Forty a year are needed of the part on which a 4 mm aramid rope ends at a flying camera carrier. The rope pulls with up to 1.2 kN and must be held without knot or splice; the small clamp that takes its tail should see no more than about 150 N. The part bolts flat against an 8 mm plate with a 58 mm hole and six 3.4 mm holes on a 64.5 mm circle, with M3 screws from the plate's far side. A 3 mm steel safety wire must pass through its middle. Expect rain, and rope changes in the field.

Friction can do the holding. Three and a half turns at a coefficient of 0.1 reduce 1,200 N to 1,200 / e^2.2 = 133 N, inside the clamp's limit. Between the rims the barrel is 19 mm wide, which takes those turns at a pitch of 4.2 mm without crossing.

The barrel is 71 mm in diameter, nearly 18 rope diameters, so the aramid bends gently. Rims of 82 mm stand 5.5 mm above it, higher than the rope.

It is a round part, so I turn it from 6061 bar and anodise it. A 57.95 mm spigot, 3 mm long, centres it in the plate and takes the direct pull. The screws are left with the torque: 1,200 N × 37.5 mm = 45 N m, or 233 N at each of six M3 threads, tapped 10 mm deep in the barrel's wall. The 54 mm bore removes weight and passes the safety wire.

The model, in FreeCAD:

```python
"""Rope drum."""

import math
import FreeCAD as App
import Part
from FreeCAD import Vector

DRUM_D, DRUM_BARREL, DRUM_BORE, DRUM_W, DRUM_RIM, DRUM_CIRCLE = 82, 71, 54, 23, 2, 64.5
DRUM_SEAT, DRUM_SPIGOT = 58, 3
THREAD = {3: 0.5, 4: 0.7, 5: 0.8, 6: 1, 8: 1.25}
LEAD = 0.5  # lead-in of seats, spigots and shaft ends
Z = Vector(0, 0, 1)


def polar(r, angle):
    return r * math.cos(math.radians(angle)), r * math.sin(math.radians(angle))


def circle_of(d, count, start=0):
    return [polar(d / 2, start + 360 * k / count) for k in range(count)]


def drill(shape, points, out, d, depth):
    """Holes from a face that looks toward out."""
    return shape.cut([Part.makeCylinder(d / 2, depth, p, out * -1) for p in points])


def tap(shape, points, out, d, depth):
    """Blind threads, drilled two pitches deeper."""
    shape = drill(shape, points, out, d, depth)
    return drill(shape, points, out, d - THREAD[d], depth + 2 * THREAD[d])


def steps(start, *rows, lead=LEAD, bore=False):
    """The (r, z) outline of a shaft or bore from rows of (diameter, end), with its sharp corners chamfered."""
    line, way = [], 1 if bore else -1
    for k, (d, end) in enumerate(rows):
        first, last = (not 0 <= j < len(rows) or way * (rows[j][0] - d) > 2 * lead for j in (k - 1, k + 1))
        line += [(d / 2 + way * lead, start), (d / 2, start + lead)] if first and lead else [(d / 2, start)]
        line += [(d / 2, end - lead), (d / 2 + way * lead, end)] if last and lead else [(d / 2, end)]
        start = end
    return line


def turned(outside, inside):
    """Half a section about z, for revolve."""
    points = [Vector(r, 0, z) for r, z in outside + inside[::-1]]
    # neighbouring rows can share a point
    points = [p for k, p in enumerate(points) if p.distanceToPoint(points[k - 1]) > 1e-6]
    return Part.Face(Part.makePolygon(points + points[:1]))


DRUM = steps(-DRUM_SPIGOT, (DRUM_SEAT - 0.05, 0), (DRUM_D, DRUM_RIM), (DRUM_BARREL, DRUM_W - DRUM_RIM), (DRUM_D, DRUM_W)), steps(-DRUM_SPIGOT, (DRUM_BORE, DRUM_W), bore=True)

drum = turned(*DRUM).revolve(Vector(0, 0, 0), Z, 360)
drum = tap(drum, [Vector(x, y, 0) for x, y in circle_of(DRUM_CIRCLE, 6)], Z * -1, 3, 10)

result = drum
Part.show(result)
```
